Heald frames slide up and down in slotted plastic combs at their ends. Design the piece that holds a comb off its support. Take the centre of the support's vertical machined face as the datum. The comb's back is parallel to it, 90 away, and measures 76 wide by 120 high. Two M8 screws, 35 above and 35 below centre, come through the comb and end in threads in the support. The frames reverse about 13 times a second; allow 200 N on the comb in any direction, 110 from the support. There is lint but no oil. Each loom has four such places, all alike, so 1,600 a year.

At 200 N and a lever of 110 the foot sees 22 N m. Sideways the two screws work against half the foot's width, 37, which makes about 300 N each, so stiffness and flat ends matter more than strength.

I make a hollow block of grey iron, sand-cast on end. It is 77 x 121 at the parting in mid-length and tapers with the draft to both ends, so it backs nearly the whole comb. A window about 56 x 44 runs through the middle and saves iron between the screws. It leaves about 9 of metal beside each screw hole, and its draft opens toward both ends.

Only the two end faces are machined, to 90 apart. Two 9 holes let the long M8 screws clamp comb and block together, so the block needs no threads. Two cross holes of 16 pass through the side walls.

The part in OpenSCAD (millimetres):

```openscad
// Guide bracket.

$fn = 96;

SIDES = [-1, 1];
INNER = 1150;
DRAFT = 1.5;  // degrees on cast walls
STOCK = 3;    // what a casting has to spare on faces that are machined
COMB_BACK = 1060;
GUIDE_SCREWS = 35;
CLEAR_M8 = 9;
eps = 0.01;

back = COMB_BACK - INNER;
middle = back / 2;
reach = STOCK - middle;  // from the middle to either end of the casting

// A cast pad or pocket: full size at z = 0, narrowing upward.
module drafted(width, height, radius, length) {
    hull()
        for (u = SIDES, v = SIDES)
            translate([u * (width / 2 - radius), v * (height / 2 - radius), 0])
                cylinder(h = length, r1 = radius, r2 = radius - length * tan(DRAFT));
}

module casting_body() {
    hull()
        for (s = SIDES)
            translate([middle, 0, 0])
                rotate([90, 0, s * 90])
                    drafted(77, 121, 6, reach);
}

// Narrows from both ends toward the middle.
module casting_window() {
    for (s = SIDES)
        translate([middle + s * reach, 0, 0])
            rotate([90, 0, -s * 90])
                drafted(56, 44, 8, reach + eps);
}

difference() {
    // Both ends machined
    intersection() {
        casting_body();
        translate([back, -50, -70])
            cube([-back, 100, 140]);
    }

    casting_window();

    for (s = SIDES)
        translate([back - eps, 0, s * GUIDE_SCREWS])
            rotate([0, 90, 0])
                cylinder(h = -back + 2 * eps, d = CLEAR_M8);

    for (x = [-68, -24])
        translate([x, 40, 10])
            rotate([90, 0, 0])
                cylinder(h = 80, d = 16);
}
```
